A tabletop nativity stable has an open front and open sides, so it needs one wall that stops it leaning sideways. That is the back wall, which is also the background to the figures. Half the roof rests on it.

Heights count from the floor's top face, x from the wall's middle.

- It presses down into four slots in the 3 mm floor, each 40.25 x 3.25 mm, at x = ±105 and ±210, and must stand there unaided. Nothing may reach the table.
- Plain side-wall tabs, 29 mm long on 3 mm board, slide in from left and right at heights 27, 85, 143, 209 and 267. Their outer faces lie at x = ±258. This wall has to grip them.
- The roof's undersides meet at height 442.9 and fall at 22.5°. Its 70.25 x 3.25 mm slots lie 56 and 212 mm down each slope.

It must fit a 600 x 500 mm carton. We need 600 a year, laser cut, for dry rooms.

Leaning sideways would turn the wall's rectangle into a parallelogram. A solid sheet resists that far better than a frame of narrow bars, and it gives a plain background, so this wall has no openings. It is 3 mm MDF, and the laser cuts only the outline.

The neighbours set that outline: 516 mm wide, 336 mm at the eaves and 442.9 mm at the ridge. With the feet it is 446 mm high and goes into the carton.

The four feet are 40 mm long and reach 2.7 mm, short of the floor's underside. R 1 nibs make them 40.35 mm long, 0.1 mm more than the slot, so the wall stands by itself. The 70 mm roof tabs grip in the same way.

At the edges, notches 3 mm deep take the side tabs. Each has a 0.8 mm lead-in and two nibs 28.9 mm apart, which squeeze a 29 mm tab.

The model, in CadQuery:

```python
"""Back wall."""

from math import radians, tan
import cadquery as cq

T = 3  # the board, for every piece
PLAY = 0.25  # of a tab in its slot: room for the glue and for a board up to 3.25
GRIP = 0.1  # interference over the two nibs of a joint
NIB_R = 1
NIB_AT = 1.2  # from the root of a tab or notch
LEAD_IN = 0.8  # chamfer at the end of a tab and the mouth of a notch
STUB = T - 0.3  # reach of the foot tabs, which must not stand out of a thin board
WIDTH = 516
EAVE = 336
PITCH = 22.5
RIDGE = EAVE + WIDTH / 2 * tan(radians(PITCH))
CORNER_TAB = 29
CORNER_TABS = (27, 85, 143, 209, 267)  # at the back as at the front
ROOF_TAB = 70
BACK_ROOF_TABS = (56, 212)  # spaced otherwise than at the front, so that a roof panel fits only one way round
FOOT_TAB = 40
GABLE_FEET = (-210, -105, 105, 210)  # x of their middles


def nibs(spacing, height):
    """Pair of round nibs, centred on the y axis."""
    return (
        cq.Workplane("XY")
        .pushPoints([(-spacing / 2, height), (spacing / 2, height)])
        .circle(NIB_R)
        .extrude(T)
    )


def tab(length, reach):
    """Tab that stands on the x axis and goes end first into a closed slot, with a nib on each flank."""
    half = length / 2
    return (
        cq.Workplane("XY")
        .polyline([
            (-half, 0),
            (half, 0),
            (half, reach - LEAD_IN),
            (half - LEAD_IN, reach),
            (-half + LEAD_IN, reach),
            (-half, reach - LEAD_IN),
        ])
        .close()
        .extrude(T)
        .union(nibs(length + PLAY + GRIP - 2 * NIB_R, NIB_AT))
    )


def notch(length):
    """Notch with its mouth on the x axis and a nib on each flank. A plain tab of that length goes in sideways."""
    half = (length + PLAY) / 2
    return (
        cq.Workplane("XY")
        .polyline([
            (-half - LEAD_IN, 0),
            (half + LEAD_IN, 0),
            (half, LEAD_IN),
            (half, T),
            (-half, T),
            (-half, LEAD_IN),
        ])
        .close()
        .extrude(T)
        .cut(nibs(length - GRIP + 2 * NIB_R, T - NIB_AT))
    )


def gable_wall(roof_tabs):
    """Five-sided wall with corner notches, foot tabs and roof tabs."""
    gable = (
        cq.Workplane("XY")
        .polyline([(0, 0), (WIDTH / 2, 0), (WIDTH / 2, EAVE), (0, RIDGE)])
        .close()
        .extrude(T)
    )
    corner_notch = notch(CORNER_TAB).rotate((0, 0, 0), (0, 0, 1), 90)
    for height in CORNER_TABS:
        gable = gable.cut(corner_notch.translate((WIDTH / 2, height, 0)))
    for down in roof_tabs:
        gable = gable.union(
            tab(ROOF_TAB, T)
            .translate((down, 0, 0))
            .rotate((0, 0, 0), (0, 0, 1), -PITCH)
            .translate((0, RIDGE, 0))
        )
    gable = gable.mirror("YZ", union=True)
    foot = tab(FOOT_TAB, STUB).rotate((0, 0, 0), (0, 0, 1), 180)
    for x in GABLE_FEET:
        gable = gable.union(foot.translate((x, 0, 0)))
    return gable


result = gable_wall(BACK_ROOF_TABS)
```
